An ankle's tilt is measured by carbon-coated nylon strings, 0.5 mm thick, that slide through a contact on the leg like the track of a potentiometer. The contact sits on a 2 mm clear plastic plate, in a 3.4 mm hole, and must not touch the metal plate underneath. The string comes up from a guide to one side, is kinked by 16 degrees at the contact and leaves straight up, pulled with about 1 N, so it presses with some 0.3 N. It must touch at one short, fixed place only, since a second contact would bridge part of the track. A thin lead is soldered on. Eight a year, indoors, with the string moving at every step.

A light contact of 0.3 N cannot break through a tarnish film, so the metal must resist tarnish by itself. I use bare nickel silver, a common metal for wipers on carbon tracks. It also solders well.

The one-place contact shapes the inside. The 1 mm bore is straight for only 0.3 mm, at the lower tip where the string kinks. Above that it opens as a 60 degree funnel to 5.7 mm, so the string leaves without touching again. The land's edge is eased by hand, to spare the carbon coat.

Outside, a 3.1 mm nose drops into the plate's hole with 0.15 mm to spare all round. It is 1.4 long, which keeps it 0.6 mm above the metal. A collar 7 across and 3 thick rests on the plastic, where it is glued, and its rim takes the solder. Collar, funnel and bore are turned in one chucking, then the nose.

The model, in CadQuery:

```python
"""Sliding electrode. The land is at the nose's tip, where the string is kinked. The lead is soldered to the collar's rim."""

from math import radians, tan
import cadquery as cq

EDGE = 0.3
ELECTRODE_D, ELECTRODE_T, STRING_BORE_D = 7, 3, 1
SLIDER_NOSE_D, SLIDER_NOSE_L = 3.1, 1.4
SLIDER_LAND, SLIDER_FUNNEL = 0.3, 60              # the string touches one short land only; above it the bore opens as a funnel
FUNNEL_D = STRING_BORE_D + 2 * (SLIDER_NOSE_L + ELECTRODE_T - SLIDER_LAND) * tan(radians(SLIDER_FUNNEL / 2))

electrode = (
    cq.Workplane("XY")
    .circle(ELECTRODE_D / 2)
    .extrude(ELECTRODE_T)
    .faces("<Z")
    .workplane()
    .circle(SLIDER_NOSE_D / 2)
    .extrude(SLIDER_NOSE_L)
    .faces("<Z")
    .edges()
    .chamfer(EDGE)
    .faces(">Z")
    .workplane()
    .cskHole(STRING_BORE_D, FUNNEL_D, SLIDER_FUNNEL)
)

result = electrode
```
